- Closes the underside of a robot arm's hollow base against dust and splashes (IP54), and comes off for access to the wiring.
- Datum: the column axis and the table top that the base stands on.
- Seat: a round recess, 171 mm across, whose floor lies 8 mm above the table. The opening in it is 140 mm across.
- Threads in the seat: eight M4, 9 mm deep, evenly spaced on a 156 mm circle.
- A flat ring gasket, 0.8 mm thick when squeezed, lies between seat and part.
- Nothing may touch the table, fasteners included.
- Load: up to 0.1 bar from inside, if an air line bursts. It carries none of the arm's weight.
- Yearly need: 300.

With no weight to carry, the plate only has to press a gasket evenly and resist 0.1 bar. Over the 140 mm opening that is 154 N, which stresses 3 mm steel by about 7 MPa. The thickness is there to stay flat between screws 60 mm apart.

It also fits the height: 8 mm less 0.8 mm of gasket, 3.04 mm of sheet and 2.2 mm for a button head leaves 2 mm above the table. Cap heads, 4 mm tall, would leave less than 0.2 mm.

The disc is 170 mm across, 0.5 mm clear of the recess all round. Eight 4.5 mm holes match the threads and leave 4.75 mm of metal to the edge. DC01 sheet is cheap, and the laser cuts outline and holes in one go. Zinc plating protects it from splashes that creep under the base.

The part in FreeCAD (millimetres):

```python
"""Bottom plate. The origin is on the column axis, in the face that meets the gasket, 7.2 mm above the table; Z points down to the table."""

import math
import FreeCAD as App
import Part
from FreeCAD import Vector

SHEET = 3.04
CLEAR = {3: 3.4, 4: 4.5, 5: 5.5, 6: 6.6, 10: 11}  # ISO 273 medium


def polar(r, degrees):
    return r * math.cos(math.radians(degrees)), r * math.sin(math.radians(degrees))


def ring_of(pcd, count, start=0):
    return [polar(pcd / 2, start + 360 * k / count) for k in range(count)]


FLOOR_D = 170
FLOOR_SPOTS = ring_of(156, 8, 22.5)


def holes_at(spots, d):
    return [Part.makeCylinder(d / 2, SHEET + 2, Vector(x, y, -1)) for x, y in spots]


plate = Part.makeCylinder(FLOOR_D / 2, SHEET)

result = plate.cut(holes_at(FLOOR_SPOTS, CLEAR[4]))
Part.show(result)
```
